Each elevator of the drone is turned at its inner end by a steel key, 4 mm square, that lies on the hinge line. We need the piece that joins key and elevator.

Measured from the aircraft's centre plane, the tail's side is at 26.5 mm, the key ends at 42 mm and the elevator begins at 44 mm. The elevator is a printed nylon shell. Its nose has a radius of 4 mm about the hinge line, and it tapers to 2 mm thick at 47 mm behind that line. Its open front cell, inside 0.8 mm walls, runs from the nose to 19.3 mm behind the hinge line. A 2 mm hinge rod lies on the line, starting 54 mm out.

The servo can stall at 1.1 N m. The elevator swings 25° each way, mustn't rub on the tail, and shouldn't leave an open gap in the airflow. Volume: 120 a year, the same part left and right.

The gap beside the tail should be filled by something that moves with the elevator, so the stud carries on the elevator's own section. It is 16.4 mm long and stops 1 mm short of the tail's side. Powder-printed PA12 matches the elevator's nylon and bonds to it with the same adhesive.

A spigot goes 14 mm into the elevator's front cell, with 0.2 mm for adhesive above, below and behind. It starts 2.7 mm behind the hinge line and so passes behind the rod. Because it fits a tapered, flat cell, it carries torque by its shape as well as by the bond.

The key is bonded in a 4.3 mm square hole over 14.5 mm. At stall the pressure at its corners is about 3 x 1,100/(4² x 14.5) = 14 MPa, which the nylon can bear. The section is symmetric, so the part turned over serves the other side.

The model, in CadQuery:

```python
"""Drive stud. An elevator's inner end: it is bonded into the front hollow, and the key is bonded into it."""

import math
import cadquery as cq

WING_WALL = 0.9
SEAM = 0.16  # bond line at the rim of a shell, and on its outside
BOND = 0.06  # bond line on a face
POTTED = 0.2
TAIL_SLOPE = 0.064
EDGE = SEAM / 2 + WING_WALL  # half the trailing edge
TAIL_HINGE = 47
TAIL_WALL = 0.8
ELEVATOR_X = (44, 735)
SURFACE_WEB = 0.42
SPIGOT_FROM = 2.5
TAIL_SIDE_X = 26.5
DRIVE_KEY = 4
DRIVE_KEY_X = (10, 42)
BEARING_BOND = 0.15  # bond line on each side of the key


def flank(y, inset=0):
    """Height of the surface's upper face, from its hinge line, at y behind it; the lower face mirrors it."""
    return EDGE + TAIL_SLOPE * (TAIL_HINGE - y) - inset


x = ELEVATOR_X[0] - BOND

# the control surface's outline, with its round nose tangent to both flanks
angle = math.atan(TAIL_SLOPE)
r = flank(0) * math.cos(angle)
nose_y, nose_z = r * math.sin(angle), r * math.cos(angle)
end = flank(TAIL_HINGE)
stud = (
    cq.Workplane("YZ", origin=(x, 0, 0))
    .moveTo(nose_y, -nose_z)
    .lineTo(TAIL_HINGE, -end)
    .lineTo(TAIL_HINGE, end)
    .lineTo(nose_y, nose_z)
    .threePointArc((-r, 0), (nose_y, -nose_z))
    .close()
    .extrude(-(x - TAIL_SIDE_X - 1))
)

# what goes into the front hollow, behind the rod, with a gap all round
front = SPIGOT_FROM + POTTED
back = SURFACE_WEB * TAIL_HINGE - TAIL_WALL / 2 - POTTED
front_z, back_z = (flank(y, TAIL_WALL + POTTED) for y in (front, back))
spigot = (
    cq.Workplane("YZ", origin=(x, 0, 0))
    .polyline([(front, -front_z), (back, -back_z), (back, back_z), (front, front_z)])
    .close()
    .extrude(14)
)

# socket for the key
socket = (
    cq.Workplane("YZ", origin=(DRIVE_KEY_X[1] + BOND, 0, 0))
    .rect(DRIVE_KEY + 2 * BEARING_BOND, DRIVE_KEY + 2 * BEARING_BOND)
    .extrude(-20)
)

result = stud.union(spigot).cut(socket)
```
